- Leads oil at 700 bar, 875 at proof, from a hose coupler into the underside of a press cylinder. It also serves as a foot beside three legs, under a press of up to 25 kg.
- Datum: the ground, below the cylinder's axis.
- Cylinder: flat underside 52 mm up, 128 mm in diameter. Its 5 mm oil hole is 34 mm from the axis. The floor can take M8 threads 13 mm deep.
- Coupler: 3/8-18 NPT male, pointing radially outward on the oil hole's side. Its turning sleeve starts 24 mm from the port's face, is 29.5 mm across and must be reachable in gloves.
- Room: a 14 mm bail axle crosses the cylinder's axis 26 mm up, and the bail's arms leave 63 mm between them.
- The joint to the cylinder is opened only for service and must stay tight in mud and rain, from -20 to 40 °C.
- Quantity: 400 a year.

Oil comes in from the side and must leave upward, so two drillings meet inside a solid block. It is 52 mm high, to reach from the ground to the cylinder, and is milled from 42CrMo4 bar. The taper port is cut on a lathe.

The port's face is 53 mm from the cylinder's axis. That leaves 19 mm to the middle of the 5 mm riser, so a port drilled 17 mm deep just runs into it, and the coupler's sleeve starts 13 mm outside the barrel, where a glove can turn it. With the port 29.5 mm up, the sleeve stays almost 15 mm off the ground.

A 7 × 2 mm O-ring in a recess 11 mm wide and 1.5 mm deep seals the top, squeezed 25%. Oil can push the block off with 95 mm² × 87.5 MPa = 8.3 kN at proof. Two M8 screws of grade 12.9 (8.8 would yield) at 41 N·m clamp with about 41 / (0.2 × 0.008) = 26 kN each. They stand 27 mm apart, which leaves 4.8 mm of steel beside the recess. Their heads are sunk 12 mm, clear of the ground.

CAD program (OpenSCAD, mm):

```openscad
// Port block.

$fn = 96;

OIL_D = 5;
OIL_X = 34;
LEG_H = 52;
M8_SINK = 12;
PORT_X = [13, 53];
PORT_W = 45;
PORT_Z = 29.5;
NPT_MOUTH = 17.1;
NPT_TAPER = 16;
NPT_CORE = 14.75;
NPT_DEPTH = 12.8;
NPT_DRILLED = 17;
NPT_D = NPT_MOUTH - NPT_DEPTH / NPT_TAPER;  // cut tapered, but drawn parallel at its small end
PORT_SCREWS = [[28, -13.5], [28, 13.5]];
FACE_RECESS = [11, 1.5];  // diameter, depth
CLEAR_M8 = 9;
COUNTERBORE_M8 = 14;
eps = 0.01;

back = PORT_X[0];
face = PORT_X[1];

// The length of a drill's point.
function point(d, angle = 140) = d / 2 / tan(angle / 2);

// Holes go down from z = 0.
module blind(d, depth, angle = 140) {
    rotate_extrude()
        polygon([
            [0, eps], [d / 2, eps], [d / 2, -depth],
            [0, -depth - point(d, angle)]
        ]);
}

module tapped(d, depth, core, drilled, angle = 140) {
    rotate_extrude()
        polygon([
            [0, eps], [d / 2, eps], [d / 2, -depth],
            [core / 2, -depth], [core / 2, -drilled],
            [0, -drilled - point(core, angle)]
        ]);
}

difference() {
    translate([back, -PORT_W / 2, 0])
        cube([face - back, PORT_W, LEG_H]);

    // port and feed
    translate([face, 0, PORT_Z])
        rotate([0, 90, 0]) {
            tapped(NPT_D, NPT_DEPTH, NPT_CORE, NPT_DRILLED);
            blind(OIL_D, face - OIL_X + OIL_D);
        }

    // riser and its face recess
    translate([OIL_X, 0, LEG_H]) {
        blind(OIL_D, LEG_H - PORT_Z);
        translate([0, 0, -FACE_RECESS[1]])
            cylinder(d = FACE_RECESS[0], h = FACE_RECESS[1] + eps);
    }

    // screws, counterbored from below
    for (p = PORT_SCREWS)
        translate([p[0], p[1], -eps]) {
            cylinder(d = CLEAR_M8, h = LEG_H + 2 * eps);
            cylinder(d = COUNTERBORE_M8, h = M8_SINK + eps);
        }
}
```
